To set a pipette's volume, a robot lifts its fluted knob into a rotating socket from below. This part is the socket's gripping face. It must take knobs from 15 to 19 mm across without adjustment, and forgive a knob that arrives slightly off centre.

It is bonded into an aluminium sleeve, in a pocket 25 mm across and 16 mm deep, open at the bottom. Above the pocket the bore narrows to 22 mm, which leaves a ledge to push against.

The drive turns both ways with at most 0.26 N m, and the lift follows the knob as it winds in or out. Knobs are hard plastic, and some are worn. Expect wiping with 70% ethanol and rooms at 4 to 37 °C. One goes in each robot, 150 a year; a small, simple mould is affordable.

One fixed shape has to hold a range of knobs, so the inside is a cone: 18.2 mm across near the mouth and 14.4 mm at the throat. A 15 mm knob seats about 13.7 mm up. A 19 mm knob meets the lead-in about 1 mm up and presses into the rubber from there. That lead-in opens to 21.6 mm and guides a knob that comes in off centre.

Twelve grooves, about 1 mm deep, leave twelve ribs that take the knob's flutes. The drive then does not rest on friction alone: at a 15 mm knob, 0.26 N m means 0.26 / 0.0075 = 35 N round the rim.

NBR gives way round different flutes. It is compression-moulded, with a core that forms cone and ribs together. The grooves follow the cone's slope, so the core draws straight out of the mouth. The outside tapers from 24.9 to 24.6 mm, which eases it into the pocket and leaves room for glue. Grip on worn knobs and resistance to ethanol are to be tested.

CAD program (build123d, mm):

```python
"""Twister cone. Its ribs mesh with the flutes of a knob 15 to 19 across; the lift follows the knob as it winds in or out."""

from build123d import *

CUT = Mode.SUBTRACT
PLAY = 0.3
CONE_D = 25
CONE_H = 16
CONE_R = (9.3, 7.2)
CONE_RIBS = 12


def facing(point, way):
    return Plane(point, z_dir=way).location


def rods(points, way, d, length, mode=Mode.ADD):
    with Locations(*(facing(Vector(p) + way * length / 2, way) for p in points)):
        Cylinder(d / 2, length, mode=mode)


def holes(points, way, d, depth):
    rods(points, way, d, depth, CUT)


def turned(profile, axis=Axis.Z):
    """A body of revolution from (x, z) corners."""
    with BuildSketch(Plane.XZ) as section:
        Polygon(*profile, align=None)
    revolve(section.sketch, axis)


mouth, throat = CONE_R
slant = Vector(throat - mouth, 0, CONE_H).normalized()
with BuildPart() as cone:
    turned([(mouth + 1.5, 0), (CONE_D / 2 - 0.05, 0), (CONE_D / 2 - 0.2, CONE_H), (throat, CONE_H), (mouth - 0.2, 1.5)])
    with PolarLocations(mouth - PLAY, CONE_RIBS):
        holes([-slant], slant, 2.6, CONE_H + 2)

result = cone.part
```
